Two spring-loaded motor carriers rock inside a combat robot's base, each on a horizontal pin. Please design the post that holds one pin up.

Datum is the top of the 25 mm square steel rail on which the post is welded, on the rail's centreline. A second 25 mm tube lies on that rail and ends against the post's face toward the robot's middle, where it is welded to the post. The pin's axis lies 120 mm above the datum, parallel to the rail. Round the pin goes a steel sleeve, 20 mm across and 25 mm long, welded into the post and reamed afterwards. A bronze bush enters from each end, with a 1.3 mm flange outside the sleeve. The carrier's two cheeks pass in front and behind, 28 mm apart. The robot's cover lies 143 mm above the datum.

The carrier weighs 3.5 kg and must hold through a 100 g blow from the side, which is 3.4 kN at the pin. Its motor overhangs, so its centre of mass lies about 65 mm from the post's axis, toward the robot's middle. Two posts a year.

The 28 mm between the cheeks settles the width. A 25 mm post with two 1.3 mm flanges takes 27.6 mm, which leaves 0.4 mm for the carrier to swing freely. So I take square tube of the rail's own size and steel, 25 by 25 mm in S355, sawn square, but with a 2.5 mm wall where the rail has 2 mm.

The blow bends it at the foot: 3.4 kN × 120 mm = 408 N m, and over the 1.27 cm³ of a 2 mm wall that is about 320 MPa. That is close to S355's yield even before the overhanging motor twists the post. The twist is 3.4 kN × 65 mm = 221 N m, or about 104 MPa of shear in 2 mm walls, and the two together come to about 370 MPa. So the rail's wall is too weak here: with no share given to the second tube, the foot would pass the yield of 355 MPa by 4%. A 2.5 mm wall gives 1.50 cm³, which leaves 272 MPa of bending and 87 MPa of shear, together about 310 MPa, or 12% under the yield. The post is still to be tested, and the foot wants a full weld on its three free sides, with the second tube's end welded to the fourth.

One 20.1 mm hole passes through both walls at 120 mm, leaving 0.05 mm round the sleeve for welding. The tube is 20 mm wide inside, so the drill also skims 0.05 mm off the other two walls. The sleeve then spans the whole post and backs both bushes. The post is 137 mm long. That leaves 7 mm of wall above the hole and 6 mm of air under the cover.

CAD program (build123d, mm):

```python
"""Cradle post, drawn lying along x about its middle: its foot, on the rail, is the -x end, and the pin runs along y."""

import math
from build123d import *

BASE_BOTTOM = 30
TUBE, TUBE_WALL, TUBE_R = 25, 2, 2  # square steel tube of the frame
RAIL_TOP = BASE_BOTTOM + TUBE
ROTOR_TOP = 260
ARM_T = 16
PLATE_T = 20  # thickness of the rotor's plate, above the carriers
PLATE_TOP = ROTOR_TOP - ARM_T
PLATE_Z = PLATE_TOP - PLATE_T
TRACK_SKIM = 1
TYRE_D = 100
TYRE_Z = PLATE_Z + TRACK_SKIM - TYRE_D / 2
PIVOT_SLEEVE_D = 20
CRADLE_POST_H = 137
CRADLE_POST_WALL = 2.5  # more than the frame's, for a blow that bends and twists the foot
WELD_GAP = 0.1  # round a sleeve that is welded in
UNDER = (Align.CENTER, Align.CENTER, Align.MAX)
UP = (0, 0, 1)


def aim(point, way=UP):
    """A place whose z axis points along way."""
    return Plane(origin=point, z_dir=way).location


def drill(places, d, depth):
    """Flat-bottomed holes down the z axis of each place."""
    with Locations(*places):
        Cylinder(d / 2, depth, align=UNDER, mode=Mode.SUBTRACT)


def tube(length, mitre=0, wall=TUBE_WALL, width=TUBE):
    """Frame tube along x; mitred ends leave its -y side the longer one."""
    slope = math.tan(math.radians(mitre)) * width
    with BuildPart() as part:
        with BuildSketch(Plane.YZ):
            RectangleRounded(width, TUBE, TUBE_R)
            Rectangle(width - 2 * wall, TUBE - 2 * wall, mode=Mode.SUBTRACT)
        extrude(amount=length / 2 + TUBE, both=True)
        with BuildSketch():
            Polygon((-length / 2 - slope, -width), (length / 2 + slope, -width), (length / 2 - slope, width), (slope - length / 2, width), align=None)
        extrude(amount=TUBE, both=True, mode=Mode.INTERSECT)
    return part.part


def tube_holes(xs, way):
    return [aim((x + way[0] * TUBE / 2, way[1] * TUBE / 2, way[2] * TUBE / 2), way) for x in xs]


with BuildPart() as part:
    add(tube(CRADLE_POST_H, wall=CRADLE_POST_WALL))
    drill(tube_holes((TYRE_Z - RAIL_TOP - CRADLE_POST_H / 2,), (0, 1, 0)), PIVOT_SLEEVE_D + WELD_GAP, TUBE)

result = part.part
```
